Two parallel plates hold a servo in an antenna tracker, and three small distance pieces tie them together outside the servo's body.

- The plates' inner faces are 18.5 mm apart, set by another part that the distance piece must match.
- Each end meets a round ear of 2.3 mm radius, 2.2 mm thick, with a 2.2 mm hole. An M2 x 6 button screw comes through it.
- The piece's centre is 4.25 mm from the servo's side, and a flat lead of 1.2 mm wires passes through that gap without being pinched.
- It carries the clamping force of the screws and little else.
- Used outdoors.
- 1,200 a year.

At 3.5 mm diameter the piece stays inside the ears and leaves 4.25 - 1.75 = 2.5 mm beside the servo, about twice the lead's thickness. An M2 thread still has 0.75 mm of wall round it.

It is cut from drawn 6061 bar, faced to 18.5 mm and tapped at both ends. The screw enters by 6 - 2.2 = 3.8 mm, so 5 mm of thread is enough and the middle stays solid. A 0.15 mm chamfer breaks the end edges without taking much from the small seat. It is tumbled.

CAD program (build123d, mm):

```python
"""Spacer."""

from build123d import *

NECK_W = 18.5
SPACER_D, SPACER_THREAD, SPACER_END = 3.5, 5, 0.15
PITCH = {2: 0.4, 2.5: 0.45, 3: 0.5}
CORE = {2: 1.6, 2.5: 2.05, 3: 2.5}
FROM_BELOW = (180, 0, 0)


def turned(*profile):
    """A solid of revolution about z through (radius, z) points."""
    return Solid.revolve(Face(Wire.make_polygon([(r, 0, z) for r, z in profile])), 360, Axis.Z)


def tap_drill_depth(d, depth):
    return depth + 2 * PITCH[d]


def tapped(d, depth):
    """A blind metric thread from z = 0 downward, over its core hole."""
    core, end = CORE[d] / 2, tap_drill_depth(d, depth)
    return turned((0, 0), (d / 2, 0), (d / 2, -depth), (core, -depth), (core, -end), (0, -end - 0.6 * core))


with BuildPart() as spacer:
    Cylinder(SPACER_D / 2, NECK_W)
    chamfer(spacer.edges().filter_by(GeomType.CIRCLE), SPACER_END)
    for s, turn in ((1, (0, 0, 0)), (-1, FROM_BELOW)):
        with Locations((0, 0, s * NECK_W / 2)):
            add(tapped(2, SPACER_THREAD), rotation=turn, mode=Mode.SUBTRACT)

result = spacer.part
```
